In a two-axis camera gimbal, this arm hangs on the roll motor's shaft and holds the pitch motor beside the camera.

Datum is where the two axes cross at right angles; y runs back along the roll axis, x along the pitch axis.

- Roll shaft: 3.175 with a flat, pointing forward. It ends at y 36.9; a spacer on it ends at y 42.5.
- Pitch motor: its face bears at x 23.5, with the motor, 27.5 across, outside. M3 threads on a cross, at ±9.5 along y and ±8 upright; screws reach 3 into it. Its shaft, in a 4.8 spacer, passes inward.
- The camera's cradle turns within 28 of the pitch axis between x −12 and 12, and within 34 beyond x −12. Its hub ends at x 15.5.

The load is about 170 g near the pitch axis, times 9 in a landing, and 0.05 N m of torque. 10,000 a year.

The arm is an L: a hub on the roll axis, a bend round the cradle, and a motor flange. Die-cast A380 gives that shape with little machining at 10,000 a year.

The hub is 7 long, from y 42.5 to 35.5, and so clears the cradle's circle by 7.5. An M3 grub screw meets the shaft's flat. The flange is 29 across and 5 thick, between x 18.5 and 23.5, which leaves 3 to the cradle's hub. Its screws are countersunk, so no heads stand toward the camera. A 7 mm hole passes the shaft and its spacer.

The arm is 10.5 high. A slot through the bend saves mass and leaves walls of about 2 at half height, which taper to 1.3 at the faces. The camera and the pitch motor balance each other about the roll axis, so in a landing 15 N act where the axes cross, up to 39 from the slot's line, and mostly twist the bend. 585 N mm on two walls of 10.5 by 1.6 on average gives about 33 MPa of shear; A380 yields at about 90. The leg from the slot to the flange stays solid, 8.5 by 10.5, and may hold shrinkage pores, but it carries under 5 MPa. Slides form the flange's two faces; the holes are drilled, reamed and tapped in a jig, and the part is painted.

CAD program (CadQuery, mm):

```python
"""Roll arm. The origin lies on the roll axis, 94 behind the brief's datum: the axes cross at y = -94."""

import math
import cadquery as cq

MOTOR_HOLES = ((9.5, 0), (0, 8), (-9.5, 0), (0, -8))
SHAFT_D = 3.175
END_CAP_TOP = 22
HUB_GAP = 3
GIMBAL_SHAFT_Z = (-13.6, END_CAP_TOP)
FLAT_L = 5.2
ROLL_FACE_Y = -43.5
PITCH_Y = -94
PITCH_FACE_X = 23.5
DISC_D, DISC_T, DISC_BORE = 29, 5, 7
ROLL_ARM_W, ROLL_ARM_H, ROLL_ARM_KNEE, ROLL_ARM_SLOT = 7, 10.5, 16, 3.2
ROLL_ARM_Y = ROLL_FACE_Y - DISC_T - HUB_GAP


def tan(degrees):
    return math.tan(math.radians(degrees))


roll_grub_y = ROLL_FACE_Y + GIMBAL_SHAFT_Z[0] + FLAT_L / 2

back, front, inner = ROLL_ARM_Y, ROLL_ARM_Y - ROLL_ARM_W, PITCH_FACE_X - DISC_T
outer, end, knee = inner + ROLL_ARM_W + 1.5, PITCH_Y + DISC_D / 2 + 0.5, ROLL_ARM_KNEE

plan = (
    cq.Sketch()
    .polygon([
        (-5.5, back),
        (-5.5, front),
        (knee - 2.5, front),
        (inner, front - inner + knee - 2.5),
        (inner, PITCH_Y + 10),
        (PITCH_FACE_X, PITCH_Y + 10),
        (PITCH_FACE_X, end),
        (outer, end + 2),
        (outer, back - outer + knee),
        (knee, back),
        (-5.5, back),
    ])
    .vertices(cq.selectors.BoxSelector((-6.5, end + 3, -1), (outer + 1, back + 1, 1)))
    .fillet(2.5)
    .reset()
)

# The arm narrows both ways from the middle plane; below it, the inside corner at the flange stays sharp
upper = cq.Workplane("XY").placeSketch(plan).extrude(ROLL_ARM_H / 2, taper=2)
outline = plan.wires().val()
foot = outline.offset2D(-ROLL_ARM_H / 2 * tan(2), "intersection")[0].translate(cq.Vector(0, 0, -ROLL_ARM_H / 2))
lower = cq.Workplane(obj=cq.Solid.makeLoft([outline, foot], True))

# The slot follows the middle of the arm round its 45 degree knee, with a bend of radius 6, and widens both ways
middle = (back + front) / 2
trim = 6 * tan(22.5)
slot = (
    cq.Workplane("XY")
    .moveTo(11, middle)
    .lineTo(knee - 1 - trim, middle)
    .tangentArcPoint((knee - 1 + trim / math.sqrt(2), middle - trim / math.sqrt(2)), relative=False)
    .lineTo(inner + 2.5, middle - inner - 3.5 + knee)
    .offset2D((ROLL_ARM_SLOT - 0.5) / 2)
    .extrude(ROLL_ARM_H / 2, taper=-4)
)

arm = upper.cut(slot).union(lower.cut(slot.mirror("XY")))

disc = cq.Workplane("YZ", origin=(inner, PITCH_Y, 0)).circle(DISC_D / 2).extrude(DISC_T)
arm = arm.union(disc)

# Through the motor flange: four countersunk M3 holes and the shaft's way
flange = cq.Workplane(cq.Plane(origin=(inner, PITCH_Y, 0), xDir=(0, -1, 0), normal=(-1, 0, 0)))
arm = (
    arm.copyWorkplane(flange)
    .pushPoints(MOTOR_HOLES)
    .cskHole(3.4, 6.9, 90)
    .pushPoints([(0, 0)])
    .hole(DISC_BORE)
)

shaft = cq.Workplane("XZ", origin=(0, back + 1, 0)).circle((SHAFT_D + 0.025) / 2).extrude(ROLL_ARM_W + 2)
grub = cq.Workplane("XY", origin=(0, roll_grub_y, 0)).circle(3 / 2).extrude(ROLL_ARM_H)

result = arm.cut(shaft).cut(grub)
```
